Two small drives slide out of the back of a server from a sheet-steel module. Close the module's top and rear round them. Datum: front edge of the server's chassis, centreline (y left), underside; mm.
- Drive cage: top at z 41.4, y -65.1 to -35.9, ending at x 758.
- Tray: underside z 21.4; side wall up to z 41.4 at y -22, running to x 772.
- Lid: underside z 42.2, ending at x 772. It should be earthed to the module.
- Drives: centred at y -50.5, z 29 and 34.8. Each has a pull tab 22 x 5.2 whose face ends at x 775, with a grip running on to 779.
- An M3 screw, head 5.6 across, is driven from above at x 765.5, y -30.
- Neighbouring cages leave y -90 to -17 free.

Some air leaves here. Build 100,000 a year.

Between cage top and lid there is exactly 0.8 mm, so the cover is 0.8 mm galvanised sheet lying on the cage and welded to it. It laps the cage by about 12 mm, from x 746, with an arm running forward on each side.

The rear face is folded down to z 21.4, level with the tray's underside. Its outside is at x 775, flush with the faces of the drives' tabs, so only their grips stand out. One window, 22.4 x 11.4 mm, serves both drives and leaves 0.2 mm round the tabs; a bar between them would have only 0.6 mm of room. Twelve 3.6 mm square vents flank it.

The M3 screw lies under the cover, so a 7 mm hole lets its head and the driver through. Two U-shaped cuts free earthing fingers in the top. Left flat, their tops would only reach z 42.2, the lid's underside, and press on it with no force, so their free ends are set up by 0.5 mm, to z 42.7. Pressing them flat again would take over 5 N each, more than the lid gives: it is 0.8 mm sheet held only at its sides, so it rides up on the tips by just under 0.5 mm and rests there by its own weight, with a newton or two on each. Whether that earths it well enough must be measured.

The part in FreeCAD (millimetres):

```python
"""Boot cover."""

import math

import FreeCAD as App
import Part
from FreeCAD import Vector

SHEET = 0.8
REAR = 772
TOP = 42.2
MARK_D = 4.6
MARK_H = 0.4
BOARD_Z = 5
BOARD_T = 2.4
DECK = BOARD_Z + BOARD_T
SHELF = DECK + 14  # underside of the tray
BOOT_Y = -50.5
BOOT_SIDE = -22
BOOT_SCREW = (765.5, -30)
BOOT_DRIVES = (29, 34.8)
BOOT_MARKS = [(716, -27.5), (751, -27.5), (722, -84), (748, -84)]
FINGER_SET = 0.5  # free ends of the earthing fingers above the lid's underside


def tongue(x, y, z, length, width, height):
    """A strip from the finger's root at x - 6 to a round end at x + length / 2"""
    r = width / 2
    end = x + length / 2
    a = Vector(x - 6, y - r, z)
    b = Vector(end - r, y - r, z)
    c = Vector(end - r, y + r, z)
    d = Vector(x - 6, y + r, z)
    wire = Part.Wire([
        Part.LineSegment(a, b).toShape(),
        Part.Arc(b, Vector(end, y, z), c).toShape(),
        Part.LineSegment(c, d).toShape(),
        Part.LineSegment(d, a).toShape(),
    ])
    return Part.Face(wire).extrude(Vector(0, 0, height))


def finger_opening(x, y):
    """The opening in which an earthing finger stands, up to the finger's root"""
    return tongue(x, y, TOP - SHEET, 20, 5.4, SHEET)


def spring_finger(x, y):
    """An earthing finger 15 long, rising from its root to its free end"""
    rise = FINGER_SET * 16 / 15  # the slope runs on 1 past the free end, which the outline then rounds
    points = [(-6, -SHEET), (10, rise - SHEET), (10, rise), (-6, 0), (-6, -SHEET)]
    side = Part.makePolygon([Vector(x + px, y - 3, TOP + pz) for px, pz in points])
    slope = Part.Face(side).extrude(Vector(0, 6, 0))
    outline = tongue(x, y, TOP - 1, 18, 3.4, 2)
    return slope.common(outline)


def discs(points, radius, z, height):
    """Upright cylinders at the given points"""
    return [Part.makeCylinder(radius, height, Vector(px, py, z)) for px, py in points]


x = REAR + 2.6
outer = x + SHEET / 2
inner = x - SHEET / 2

plate_points = [
    (711, BOOT_SIDE), (711, -33), (746, -33), (746, -69), (716, -69),
    (716, -88.5), (757, -88.5), (757, -79), (x - 1.2, -79), (x - 1.2, BOOT_SIDE),
]
plate_wire = Part.makePolygon([Vector(px, py, TOP - SHEET) for px, py in plate_points + plate_points[:1]])
plate = Part.Face(plate_wire).extrude(Vector(0, 0, SHEET))

# Sheet with a square bend; the inner radius is one thickness.
bend = Vector(outer - 2 * SHEET, -79, TOP - 2 * SHEET)
diagonal = Vector(math.sqrt(0.5), 0, math.sqrt(0.5))
p1 = Vector(x - 5, -79, TOP)
p2 = bend + Vector(0, 0, 2 * SHEET)
p3 = bend + Vector(2 * SHEET, 0, 0)
p4 = Vector(outer, -79, SHELF)
p5 = Vector(inner, -79, SHELF)
p6 = bend + Vector(SHEET, 0, 0)
p7 = bend + Vector(0, 0, SHEET)
p8 = Vector(x - 5, -79, TOP - SHEET)
flange_wire = Part.Wire([
    Part.LineSegment(p1, p2).toShape(),
    Part.Arc(p2, bend + diagonal * (2 * SHEET), p3).toShape(),
    Part.LineSegment(p3, p4).toShape(),
    Part.LineSegment(p4, p5).toShape(),
    Part.LineSegment(p5, p6).toShape(),
    Part.Arc(p6, bend + diagonal * SHEET, p7).toShape(),
    Part.LineSegment(p7, p8).toShape(),
    Part.LineSegment(p8, p1).toShape(),
])
flange = Part.Face(flange_wire).extrude(Vector(0, BOOT_SIDE + 79, 0))

window_h = BOOT_DRIVES[1] - BOOT_DRIVES[0] + 5.6
windows = Part.makeBox(
    2, 22.4, window_h,
    Vector(x - 1, BOOT_Y - 22.4 / 2, sum(BOOT_DRIVES) / 2 - window_h / 2),
)
vents = [
    Part.makeBox(2, 3.6, 3.6, Vector(x - 1, y + 5 * i - 1.8, 26.5 + 5 * j - 1.8))
    for y in (-33, -73) for i in range(2) for j in range(3)
]

screw_hole = discs([BOOT_SCREW], 3.5, TOP - SHEET, SHEET)
small_holes = discs([(756, -37), (752, -62)], 1.2, TOP - SHEET, SHEET)

# Half-shears sunk into the sheet's upper face
bosses = discs(BOOT_MARKS, MARK_D / 2, TOP - SHEET - MARK_H, MARK_H)
recesses = discs(BOOT_MARKS, MARK_D / 2, TOP - MARK_H, MARK_H)

openings = [finger_opening(731, -75.5), finger_opening(757, -73)]
fingers = [spring_finger(731, -75.5), spring_finger(757, -73)]

result = plate.fuse(flange).removeSplitter()
result = result.cut([windows] + vents + screw_hole + small_holes + openings)
result = result.fuse(fingers + bosses)
result = result.cut(recesses).removeSplitter()
Part.show(result)
```
